In a servo's gear train, this compound gear turns at about 760 rpm on a fixed, greased 1.6 mm pin. Heights are from its underside.

Requirements:
- Driven by a 9-tooth pinion, module 0.25, shifted by +0.4, on a parallel axis 6.5 mm away; teeth from −0.2 to 1.2 mm.
- Other parts on that axis leave a large wheel room only between those same heights.
- Drives a 32-tooth wheel, module 0.3, on the same parallel axis. That wheel lies between 2.2 and 4.6 mm and sinks by 0.25 mm when an overload clutch slips. The tooth force is then about 7 N.
- Rests on a pad 3.6 mm across.
- Carries the output gear at 5.5 mm, with up to 100 N downwards. That gear's bore opens to 1.94 mm.
- The case wall is 5.7 mm from the axis.
- 30,000 a year.

The centres fix the teeth: 43 on the large wheel and 11 on the pinion. The wheel is 1 mm thick, which leaves 0.2 mm to the gear below it and to the clutch's sleeve above. Its tips reach 5.53 mm, just inside the wall.

The pinion's teeth run from 1.7 to 5.1 mm. They cover the driven wheel both in place and when it has sunk to 1.95 mm. A neck 4.3 mm across joins pinion and wheel.

On top, a collar of 2.7 mm keeps the output gear off the teeth and lets it rub at a small radius. The 100 N push spreads over 2.8 mm² there, 36 MPa, which acetal bears for a moment. Acetal also runs well on a greased steel pin, with 0.04 mm of play.

Teeth this fine come from a precision injection mould. Its gate breaks off in a well 0.3 mm deep, outside the 3.6 mm pad.

The model, in CadQuery:

```python
"""Second gear. Its collar is the output gear's thrust face."""

import math
import cadquery as cq

STAGES = [(0.2, 9, 31), (0.25, 9, 43), (0.3, 11, 32), (0.4, 8, 24)]
PRESSURE_ANGLE, SHIFT, PINION_ADDENDUM, TIP_CLEARANCE = 20, 0.4, 0.95, 0.2  # the last three in modules
BACKLASH = 0.05  # comes off the wheels' teeth; where an acetal gear meets a nylon one, damp swells the nylon and takes up 0.015 of it
MOTOR_CENTRES, GEAR_CENTRES = 4, 6.5
RUN = 0.04
SECOND_Z, SECOND_FACE, NECK_D, NECK_H, COLLAR_D, COLLAR_H = 18.45, 1, 4.3, 0.7, 2.7, 0.4
OUTPUT_Z = 23.95
GATE_WELL_D = 1.5
GATE_WELL_H = 0.3
SECOND_GATE_R = 2.8
SHAFT_D = 1.6


def polar(radius, angle):
    return radius * math.cos(angle), radius * math.sin(angle)


def gear_radii(stage):
    """Profile shift, tip radius and root radius of a stage's pinion and of its wheel; the wheel's shift suits the centres."""
    module, small, large = STAGES[stage]
    centres = GEAR_CENTRES if stage else MOTOR_CENTRES
    shift = centres / module - (small + large) / 2 - SHIFT
    pinion_tip, wheel_tip = module * (small / 2 + SHIFT + PINION_ADDENDUM), module * (large / 2 + shift + 1)
    room = centres - TIP_CLEARANCE * module
    return (SHIFT, pinion_tip, room - wheel_tip), (shift, wheel_tip, room - pinion_tip)


def teeth_sketch(stage, pinion, z=0):
    """Involute teeth with round roots; the first tooth points along +x."""
    module, count = STAGES[stage][0], STAGES[stage][1 if pinion else 2]
    shift, tip, root = gear_radii(stage)[0 if pinion else 1]
    alpha, step = math.radians(PRESSURE_ANGLE), 2 * math.pi / count
    base, thinning = module * count / 2 * math.cos(alpha), 0 if pinion else BACKLASH / module
    foot = max(base, root + 0.35 * module)

    def half(radius):
        roll = math.acos(base / radius)
        return (math.pi / 2 + 2 * shift * math.tan(alpha) - thinning) / count + math.tan(alpha) - alpha - math.tan(roll) + roll

    flank = [(r, half(r)) for r in (foot, 0.6 * foot + 0.4 * tip, tip)]
    teeth = cq.Workplane("XY", origin=(0, 0, z)).moveTo(*polar(foot, -half(foot)))
    for turn in (k * step for k in range(count)):
        rising, falling = ([polar(r, turn + side * a) for r, a in flank] for side in (-1, 1))
        teeth = (
            teeth.threePointArc(rising[1], rising[2])
            .threePointArc(polar(tip, turn), falling[2])
            .threePointArc(falling[1], falling[0])
            .threePointArc(polar(root, turn + step / 2), polar(foot, turn + step - half(foot)))
        )
    return teeth.close()


def gate_well(radius):
    """The well in a wheel's underside in which its gate breaks off."""
    return cq.Workplane(
        obj=cq.Solid.makeCone(GATE_WELL_D / 2, GATE_WELL_D / 2 - GATE_WELL_H / 2, GATE_WELL_H, pnt=cq.Vector(radius, 0, 0))
    )


height, neck, well = OUTPUT_Z - SECOND_Z, SECOND_FACE + NECK_H, gate_well(SECOND_GATE_R)
gear = (
    teeth_sketch(1, False).extrude(SECOND_FACE)
    .union(cq.Workplane("XY").circle(NECK_D / 2).extrude(neck))
    .union(teeth_sketch(2, True, neck).extrude(height - COLLAR_H - neck))
    .union(cq.Workplane("XY").circle(COLLAR_D / 2).extrude(height))
    .cut(cq.Workplane("XY").circle((SHAFT_D + RUN) / 2).extrude(height))
)
# the bore's lower rim
gear = gear.edges(
    cq.selectors.BoxSelector((-SHAFT_D, -SHAFT_D, -0.1), (SHAFT_D, SHAFT_D, 0.1), boundingbox=True)
).chamfer(0.2)

result = gear.cut(well)
```
